- The moving part of a robot's wrist: it wraps round the forearm's head and carries the tool drive.
- Datum: bend axis crossing the tool axis.
- Head: 104 mm across, 92 wide; the rim of its front face stands out to 54.4 mm from the bend axis. Its neck, 72 mm thick, swings 125° each way.
- One side: reducer case on a face 64 mm out, 130 mm pilot, 12 M6 on 148.
- Other side: bearing 60 × 78 × 10 from 55.5 to 65.5 mm out, with a 75 mm seal inside it; a bolted cover at 110.
- Front: the tool drive's housing bolts on 90 mm ahead. Gears 36, 54 and 36 mm across lie at 0, 42 and 84 mm toward the bearing side, from 77.5 to 88.5 ahead.
- Shaft bearings: outer gear 35 × 11, 46 to 57 ahead; middle gear 24 × 6, 70 to 76.
- Peak torque: bend 750 N m, twist 470.
- Up to 40 K warming; greased inside, dusty outside.
- 300 a year.

Every gram here hangs at the end of the arm, so the fork is A356, heat-treated to T6 for its peak loads and threads. A sand casting with one core through both cheeks makes it in one piece. A bolted fork would put joints across the bend torque.

- The slot is 96 mm wide and clears the head by 2 mm on each side. Its floor lies 57 mm ahead, 5 mm off the head's round, but only 2.6 mm off its front rim, which sweeps past at about 43° of bend.
- Above and below, the slot flares at about 55°, which lets the neck swing 125° with some 3 mm to spare.
- The flare thins the bridge, so the corner where it meets the reducer's ring is blended with radius 20. Stress there is an estimated 64 MPa at peak torque, still to be tested.
- The gears lie in pockets 14 mm deep, cut from the front, 2 mm clear of the teeth.
- The 78 mm bearing's seat is 0.04 mm tight, so that it still grips when the aluminium is 40 K warmer.

The part in build123d (millimetres):

```python
"""Wrist fork."""

import math
from dataclasses import dataclass
from types import SimpleNamespace as Sizes
from build123d import *

LOWER_ARM = 870
ZERO_PIN = 8
SHOULDER_ZERO = (8, 194)
ELBOW_ZERO_R = 140
STOCK = 3
DRAFT = 1.5
LEAD = 0.5  # lead-in chamfer
WARM_GRIP = 0.0004
DRILL_POINT = 140
PITCH = {3: 0.5, 4: 0.7, 5: 0.8, 6: 1, 8: 1.25, 10: 1.5, 12: 1.75, 14: 2, 16: 2, 20: 2.5}
CLEAR = {3: 3.4, 4: 4.5, 5: 5.5, 6: 6.6, 8: 9, 10: 11, 12: 13.5, 14: 15.5, 20: 22}
KEY_GRIP = 0.02  # a shaft's keyway is P9, and grips its key
BEARING = {6801: (12, 21, 5), 6901: (12, 24, 6), 6001: (12, 28, 8), 6202: (15, 35, 11), 6203: (17, 40, 12), 6204: (20, 47, 14), 6005: (25, 47, 12), 6207: (35, 72, 17),
           6806: (30, 42, 7), 6906: (30, 47, 9), 6810: (50, 65, 7), 6010: (50, 80, 16), 6812: (60, 78, 10), 6820: (100, 125, 13)}
SHOULDER_SEAT = -28
ARM_HOLE_D = 62
ARM_HOLES = [(317, -120, 22), (609, -144, 18)]
ARM_PAD_Y, ARM_PADS = -270, (345, 625)  # harness pads on the far side
ARM_HOLDER = (672, -208, 116)
ARM_BOSSES = {"shoulder": (212, -103, 72), "elbow": (LOWER_ARM - ELBOW_ZERO_R, -130, 30)}  # x, y and width of the bosses of the zero holes
HUB_PILOT, HUB_DISH, HUB_FLOOR = 4, 6, (26, 22)  # at the shoulder, at the elbow
ELBOW_SEAT = -32
HEAD_Y = 46
RING_D, RING_Y, CHEEK_R, CHEEK_Y, FORK_X, POCKET_X = 168, -64, 54, 110, 90, 76
RING_BLEND, SLOT_BLENDS = 20, (4, 24)  # where the fork's bridge meets its ring: at the rim, and in the slot, from beside the head to its mouth
SUPPORT_Y = 55.5
CENTRE_SUN = (2, 60)
SHOULDER_PINION, ELBOW_PINION = (1.5, 18), (1, 17)
TRANSFER_GEAR, IDLER_GEAR = (1.5, 22), (1.5, 34)
SWIVEL_RV = Sizes(d=340, flange=36, body=296, back=18, front=76, out=260, high=86, pcd=318, n=16, screw=12, bore=82, out_screw=14, crank=(2, 40), sun=CENTRE_SUN, ratio=35)
SHOULDER_RV = Sizes(d=325, flange=34, body=284, back=20, front=62, out=250, high=72, pcd=304, n=16, screw=12, bore=56, out_screw=12, crank=(1.5, 63), sun=SHOULDER_PINION, ratio=141)
ELBOW_RV = Sizes(d=221, flange=26, body=186, back=16, front=44, out=168, high=54, pcd=204, n=12, screw=10, bore=38, out_screw=8, crank=(1, 68), sun=ELBOW_PINION, ratio=161)
BEND_RV = Sizes(d=164, flange=22, body=130, back=6, front=36, out=104, high=40, pcd=148, n=12, screw=6, bore=46, out_screw=6, spigot=64, shaft=20, key=6, ratio=79)
TWIST_RV = Sizes(d=130, flange=28, body=104, back=8, front=34, out=94, high=39, pcd=117, n=12, screw=6, bore=30, out_screw=6, spigot=50, shaft=14, key=5, ratio=59)
X, Y, Z = Vector(1, 0, 0), Vector(0, 1, 0), Vector(0, 0, 1)


def facing(way, at=(0, 0, 0), x_dir=None):
    return Plane(origin=at, x_dir=x_dir or (Y if abs(way.X) > 0.9 else X), z_dir=way)


def polar(radius, angle):
    return radius * math.cos(math.radians(angle)), radius * math.sin(math.radians(angle))


def on(plane, points, z=0):
    return [plane.from_local_coords((x, y, z)) for x, y in points]


def bolt_circle(pcd, count, start=None):
    return [polar(pcd / 2, (180 / count if start is None else start) + k * 360 / count) for k in range(count)]


def corners(width, depth, x=0, y=0):
    return [(x + i * width / 2, y + j * depth / 2) for i, j in ((-1, -1), (1, -1), (1, 1), (-1, 1))]


def blunt(points, radius):
    return [(x, y, radius) for x, y in points]


def centres(gear, mate):
    return gear[0] * (gear[1] + mate[1]) / 2


def outline(points):
    """A polygon; a third number rounds that corner."""
    with BuildSketch() as sketch:
        with BuildLine():
            Polyline(*[p[:2] for p in points], close=True)
        make_face()
        for x, y, radius in (p for p in points if len(p) == 3):
            fillet(sketch.vertices().sort_by_distance((x, y, 0))[0], radius)
    return sketch.sketch


def revolved(points, plane=Plane.XY):
    """A half section of (radius, z) turned about the plane's normal."""
    with BuildPart() as part:
        with BuildSketch(Plane(plane.origin, plane.x_dir, -plane.y_dir)):
            add(outline(points))
        revolve(axis=Axis(plane.origin, plane.z_dir))
    return part.part


def rod(d, z0, z1, plane=Plane.XY):
    return revolved([(0, z0), (d / 2, z0), (d / 2, z1), (0, z1)], plane)


def slab(sketch, z0, z1, plane=Plane.XY):
    with BuildPart() as part:
        with BuildSketch(plane.offset(z0)):
            add(sketch)
        extrude(amount=z1 - z0)
    return part.part


def tapered(sections, plane=Plane.XY):
    """A ruled loft through (z, sketch) pairs."""
    with BuildPart() as part:
        for z, sketch in sections:
            with BuildSketch(plane.offset(z)):
                add(sketch)
        loft(ruled=True)
    return part.part


def lean(height):
    return abs(height) * math.tan(math.radians(DRAFT))


def roofed(shape, at, way, pull, half):
    """The shape ended by stock over a face that stands square to the parting: draft makes a shallow roof of it."""
    rise = min(lean(half), 4)
    with BuildPart() as part:
        add(shape)
        for side in (1, -1):
            split(bisect_by=Plane(Vector(at) + way * min(STOCK + rise, 5.8), z_dir=way + pull * side * rise / half), keep=Keep.BOTTOM)
    return part.part


@dataclass
class Cut:
    kind: str  # face, seat, pocket, groove, drill, ream, tap or keyway
    at: list  # points on the finished face
    way: Vector  # out of the metal
    d: float
    depth: float = 0
    over: float = 0  # metal above the face that goes too
    length: float = 0  # of an oblong face or a keyway
    island: float = 0  # a spigot that a face leaves standing
    rise: float = 0  # that spigot's height
    bore: float = 0  # in which a groove lies
    bevel: float = 0  # round a pocket's mouth
    pitch: float = 0
    jig: bool = False  # in a jig the drill has a point of 118 degrees, and the reamer goes down to it

    def __post_init__(self):
        self.at = [Vector(p) for p in (self.at if isinstance(self.at, list) else [self.at])]
        if self.kind == "tap":
            self.pitch = self.pitch or PITCH[self.d]

    @property
    def drill(self):
        """Diameter and full depth of the drilled hole."""
        return {"tap": (round(self.d - self.pitch + 0.01, 1), self.depth + 2 * self.pitch), "ream": (self.d - 0.2, self.depth + 1)}.get(self.kind, (self.d, self.depth))

    @property
    def slot(self):
        return self.d - KEY_GRIP

    def room(self):
        r = self.d / 2
        if self.kind == "keyway":
            with BuildSketch() as slot:
                SlotOverall(self.length, self.slot, rotation=90)
            return slab(slot.sketch, -self.depth, 1)
        if self.kind == "face" and self.length:
            return slab(outline(corners(self.length, self.d)), 0, self.over)
        if self.kind == "face":
            edge = self.island / 2
            middle = [(0, self.rise), (edge - LEAD, self.rise), (edge, self.rise - LEAD), (edge, 0)] if edge else [(0, 0)]
            return revolved([*middle, (r, 0), (r, self.over), (0, self.over)])
        if self.kind == "seat":
            return revolved([(0, -self.depth), (r, -self.depth), (r, -LEAD), (r + LEAD, 0), (0, 0)])
        if self.bevel:
            return revolved([(0, -self.depth), (r, -self.depth), (r, -self.bevel), (r + self.bevel + self.over, self.over), (0, self.over)])
        if self.kind in ("pocket", "groove"):
            return rod(self.d, -self.depth, self.over)
        core, deep = self.drill
        tip, end = (118, deep) if self.jig else (DRILL_POINT, self.depth)
        step = [(core / 2, -end)] * (end < deep) + [(r, -end)] * (core < self.d)
        return revolved([(0, -deep - core / 2 / math.tan(math.radians(tip / 2))), (core / 2, -deep), *step, (r, self.over), (0, self.over)])


def machine(cuts):
    """Takes the features from the piece that is being built."""
    for cut in cuts.values():
        room = cut.room()
        with Locations(*[facing(cut.way, p).location for p in cut.at]):
            add(room, mode=Mode.SUBTRACT)


def faced(at, way, d, over=12, **more):
    return Cut("face", at, way, d, over=over, **more)


def warm_seat(number):
    """A seat in aluminium, which still grips at 40 K."""
    _, d, width = BEARING[number]
    return d - math.ceil(100 * d * WARM_GRIP) / 100, width


def zero_hole(at, way, jig=True):
    return Cut("ream", at, way, ZERO_PIN, 7, over=1, jig=jig)


def output_holes(unit):
    """The screws of a reducer's output; a solid carrier has them in three groups between its cranks."""
    if unit is SHOULDER_RV or unit is ELBOW_RV:
        outer, inner = (108, 82) if unit is SHOULDER_RV else (72, 55)
        return [polar(r, group + a) for group in (60, 180, 300) for r, a in ((outer, -18), (outer, 0), (outer, 18), (inner, 9), (inner, -9))]
    if unit is BEND_RV or unit is TWIST_RV:
        radius, angles = (43, (45, 75, 105, 135)) if unit is BEND_RV else (38, (50, 70, 110, 130))
        return [polar(radius, half + a) for half in (0, 180) for a in angles]
    return bolt_circle(215, 12) if unit is SWIVEL_RV else bolt_circle(104, 10)


ARM_HUBS = {"shoulder": (facing(Y, (0, SHOULDER_SEAT - SHOULDER_RV.high, 0)), SHOULDER_RV, HUB_FLOOR[0], 141),
            "elbow": (facing(Y, (LOWER_ARM, ELBOW_SEAT - ELBOW_RV.high, 0)), ELBOW_RV, HUB_FLOOR[1], 108)}  # carrier's face, reducer, floor, outer radius
ARM_CLIPS = [(ARM_PADS[0] - 10, ARM_PAD_Y, 20), (ARM_PADS[1] + 10, ARM_PAD_Y, 20)]
DUCT_SCREWS = [(x, ARM_PAD_Y, z) for x in (ARM_PADS[0] + 10, ARM_PADS[1] - 10) for z in (-47, 47)]
ARM_CUTS = {"core holes": Cut("pocket", ARM_HOLES, Y, ARM_HOLE_D, 28, over=4.5, bevel=4),
            **{end + " zero boss": faced((x, y, 0), Y, d + 22, 6) for end, (x, y, d) in ARM_BOSSES.items()},
            "shoulder zero": Cut("ream", (SHOULDER_ZERO[1], ARM_BOSSES["shoulder"][1], -SHOULDER_ZERO[0]), Y, 12, 12, jig=True),
            "elbow zero": zero_hole((*ARM_BOSSES["elbow"][:2], 0), Y)}
for end, (hub, unit, floor, radius) in ARM_HUBS.items():
    ARM_CUTS |= {end + " hub face": faced(hub.offset(HUB_PILOT).origin, Y, 2 * radius + 8),
                 end + " pilot": Cut("seat", hub.offset(HUB_PILOT).origin, Y, unit.out, HUB_PILOT),
                 end + " pinion room": Cut("pocket", hub.origin, Y, 40, 11),
                 end + " screws": Cut("drill", on(hub, output_holes(unit)), Y, CLEAR[unit.out_screw], floor + 1),
                 end + " screw floor": faced(hub.offset(-floor).origin, -Y, unit.out - 8, 5),
                 end + " grease": Cut("tap", on(hub, [polar(32, 120), polar(32, 240)], HUB_DISH - floor), -Y, 6, floor + 7)}
ARM_CUTS |= {"harness pads": faced([(x, ARM_PAD_Y, 0) for x in ARM_PADS], -Y, 130, length=60),
             "clips": Cut("tap", ARM_CLIPS, -Y, 6, 12),
             "duct screws": Cut("tap", DUCT_SCREWS, -Y, 5, 10),
             "holder boss": faced(ARM_HOLDER, Z, 60, 6),
             "holder screw": Cut("tap", ARM_HOLDER, Z, 10, 18)}
ALONG = facing(X)
ACROSS = facing(Y)
IDLER_Y = centres(TRANSFER_GEAR, IDLER_GEAR)
TRANSFER_Y, TRANSFER_BEARING_X = 2 * IDLER_Y, 46
TRANSFER_SEAT_X, SUPPORT_END = TRANSFER_BEARING_X + BEARING[6202][2], SUPPORT_Y + BEARING[6812][2]
NOSE_SCREWS = [(y, hand * z) for hand in (1, -1) for y, z in ((-38, 16), (66, 41), (96, 35))]
NOSE_DOWELS = [(-46, 0), (81, 43)]
CHEEK_SCREWS = [polar(48, a) for a in (90, 150, 210, 270)] + [(56, -42), (56, 42)]
FORK_CUTS = {
    "cheek face": faced((18, CHEEK_Y, 0), Y, 130, length=170),
    "support bearing seat": Cut("seat", (0, SUPPORT_END, 0), Y, *warm_seat(6812)),
    "seal seat": Cut("seat", (0, SUPPORT_Y, 0), Y, 75, 10),
    "cover screws": Cut("tap", on(ACROSS, CHEEK_SCREWS, CHEEK_Y), Y, 5, 11),
    "ring face": faced((0, RING_Y, 0), -Y, 214),
    "reducer pilot": Cut("seat", (0, RING_Y, 0), -Y, BEND_RV.body, 17),
    "reducer screws": Cut("tap", on(ACROSS, bolt_circle(BEND_RV.pcd, BEND_RV.n), RING_Y), -Y, 6, 18),
    "front face": faced((FORK_X, 23, 0), X, 130, length=200),
    "gear pockets": Cut("pocket", [(FORK_X, 0, 0), (FORK_X, TRANSFER_Y, 0)], X, 40, FORK_X - POCKET_X),
    "idler pocket": Cut("pocket", (FORK_X, IDLER_Y, 0), X, 58, FORK_X - POCKET_X),
    "idler bearing seat": Cut("seat", (POCKET_X, IDLER_Y, 0), X, *warm_seat(6901)),
    "bearing relief": Cut("pocket", (POCKET_X - 6, IDLER_Y, 0), X, 19, 1),
    "bearing way": Cut("pocket", (POCKET_X, TRANSFER_Y, 0), X, BEARING[6202][1] + 2, POCKET_X - TRANSFER_SEAT_X),
    "transfer bearing seat": Cut("seat", (TRANSFER_SEAT_X, TRANSFER_Y, 0), X, *warm_seat(6202)),
    "mitre way": Cut("pocket", (TRANSFER_BEARING_X, TRANSFER_Y, 0), X, 32.6, 10),
    "nose screws": Cut("tap", on(ALONG, NOSE_SCREWS, FORK_X), X, 8, 15),
    "nose dowels": Cut("ream", on(ALONG, NOSE_DOWELS, FORK_X), X, 6, 10),
    "bend zero": zero_hole((0, 76, CHEEK_R), Z),
}
for port, way in (("grease inlet", Z), ("grease outlet", -Z)):
    mouth = Vector(POCKET_X + 6, HEAD_Y + 10) + way * CHEEK_R
    FORK_CUTS |= {port + " duct": Cut("drill", mouth, way, 5, 32, jig=True), port: Cut("tap", mouth, way, 6, 8)}


def bridge_outline(left, right, high):
    return outline([(left, 24 - high), (-24, -high, 30), (right, -high, 12), (right, high, 12), (-24, high, 30), (left, high - 24)])


def wrist_fork_skin():
    slot = lambda z, x, radius: (z, outline(blunt(corners(2 * x + 200, 2 * (HEAD_Y + 2 + lean(z)), -100), radius)))
    near, far = SLOT_BLENDS
    with BuildPart() as skin:
        add(rod(RING_D, RING_Y - 10, -40, ACROSS))
        with BuildSketch(ACROSS.offset(40)):
            Circle(CHEEK_R)
            Rectangle(60, 2 * CHEEK_R, align=(Align.MIN, Align.CENTER))
        extrude(amount=CHEEK_Y - 30)
        add(slab(bridge_outline(RING_Y - 10, CHEEK_Y + 24, CHEEK_R), 40, FORK_X + 10, ALONG))
        fillet(skin.edges(Select.NEW).filter_by(GeomType.ELLIPSE), RING_BLEND)
        add(tapered([slot(-90, 110, far), slot(-14, 57.5, near), slot(0, 57, near), slot(14, 57.5, near), slot(90, 110, far)]), mode=Mode.SUBTRACT)  # the neck swings here
    fork = skin.part
    for at, way, half in (((0, CHEEK_Y, 0), Y, CHEEK_R), ((0, RING_Y, 0), -Y, RING_D / 2), ((FORK_X, 0, 0), X, CHEEK_R)):
        fork = roofed(fork, at, way, Z, half)
    return fork


def wrist_fork_core():
    return revolved([(0, -123), (56, -120), (56, -30), (34, -20), (34, SUPPORT_END), (42, SUPPORT_END), (42, 160), (0, 162)], ACROSS)


def point(frame, *at):
    return [round(v, 4) for v in (frame * Pos(Vector(*at))).position]


def toward(frame, way):
    return [round(v, 7) for v in (frame * Pos(way)).position - frame.position]


def end(copy, by, frame, at=(0, 0, 0), out=Z, row=Y, **more):
    return {"on": copy, "by": by, "at": point(frame, at), "out": toward(frame, out), "row": toward(frame, row), **more}


with BuildPart() as fork:
    add(wrist_fork_skin())
    add(wrist_fork_core(), mode=Mode.SUBTRACT)
    machine(FORK_CUTS)

result = fork.part
```
